This lever turns a servo's output into the pull of a control rod on a model car. It fits a hexagon 10 mm across flats, with corners turned to 11 mm. Measured from the hexagon's outer end, which has an M3 thread, a shaft shoulder lies 9.5 mm back and the case 10 mm back. Rods take 3 mm pins at 16.5, 24.5, 32.5 and 40.5 mm from the axis and need 8 mm free in front of the case. The shaft gives up to 2.25 N m, which is 56 N at the outer hole or 136 N at the inner one. The lever must have no play on the shaft and set in steps of 30 degrees or less. It works outdoors up to 35 °C; 50 a year.

The lever is printed solid in PETG on its outer face, so the layers run along the arm and the rod never pulls them apart.

The arm is 4 mm thick and tapers from 20.5 to 9 mm. At the inner hole it is 16 mm wide; 56 N on 24 mm bends it to about 8 MPa there, far below what PETG bears. At 136 N that hole sees 136 / (3 × 4) = 11 MPa. The arm's back stays 9 mm off the case.

A plain hexagon socket would set in steps of 60 degrees. Two hexagons half a step apart make twelve points and steps of 30. The socket is milled after printing: it slides on with 0.04 mm of play, and is 0.04 mm tight only over its last 2.5 mm. That removes the play without a hard push over the full length. The 15 mm hub ends 0.25 mm short of the shoulder, so the screw clamps the lever on the hexagon's end.

The part in CadQuery (millimetres):

```python
"""Horn. z = 0 is the outer face; the arm points along +X."""

from math import acos, cos, sin
import cadquery as cq

M3_CLEAR = 3.4
EDGE_BREAK = 0.3
LEAD_IN = 0.4
HORN_AT, HORN_T, NOSE_AT = -13, 4, -0.5
HORN_ROOT_D, HORN_TIP_D, HORN_HUB_D = 20.5, 9, 15
HORN_HOLE_D, HORN_FIRST_HOLE, HORN_HOLE_PITCH, HORN_HOLES = 3, 16.5, 8, 4
HORN_REACH = HORN_FIRST_HOLE + (HORN_HOLES - 1) * HORN_HOLE_PITCH
HEX_AF, HEX_CORNER_R, HORN_FLOOR, HUB_GAP = 10, 1.1, 3, 0.25
SOCKET_POINTS, HEX_PLAY, HEX_PRESS, HORN_GRIP_L = 12, 0.04, 0.04, 2.5  # the socket slides on, and is tight only over its last HORN_GRIP_L
HORN_H = NOSE_AT - HUB_GAP - HORN_AT


def twelve_point(across_flats, z, height):
    """Two hexagons, half a step apart, on the plane z."""
    hexagon = (
        cq.Workplane("XY", origin=(0, 0, z))
        .polygon(6, across_flats, circumscribed=True)
        .extrude(height)
        .edges("|Z")
        .fillet(HEX_CORNER_R)
    )
    return hexagon.union(hexagon.rotate((0, 0, 0), (0, 0, 1), 360 / SOCKET_POINTS))


root, tip = HORN_ROOT_D / 2, HORN_TIP_D / 2
flank = acos((root - tip) / HORN_REACH)
a, b = (root * cos(flank), root * sin(flank)), (HORN_REACH + tip * cos(flank), tip * sin(flank))
horn = (
    cq.Workplane("XY")
    .moveTo(*a)
    .threePointArc((-root, 0), (a[0], -a[1]))
    .lineTo(b[0], -b[1])
    .threePointArc((HORN_REACH + tip, 0), b)
    .close()
    .extrude(HORN_T)
    .faces("<Z")
    .edges()
    .chamfer(EDGE_BREAK)
    .union(cq.Workplane("XY").circle(HORN_HUB_D / 2).extrude(HORN_H))
)

# Twelve-point socket: it sets on the hexagon in steps of 30 degrees
horn = (
    horn.cut(twelve_point(HEX_AF - HEX_PRESS, HORN_FLOOR, HORN_GRIP_L))
    .cut(twelve_point(HEX_AF + HEX_PLAY, HORN_FLOOR + HORN_GRIP_L, HORN_H))
    .faces(">Z")
    .edges()
    .chamfer(LEAD_IN)
)

result = (
    horn.faces("<Z")
    .workplane(origin=(0, 0, 0))
    .hole(M3_CLEAR)
    .pushPoints([(HORN_FIRST_HOLE + k * HORN_HOLE_PITCH, 0) for k in range(HORN_HOLES)])
    .hole(HORN_HOLE_D)
)
```
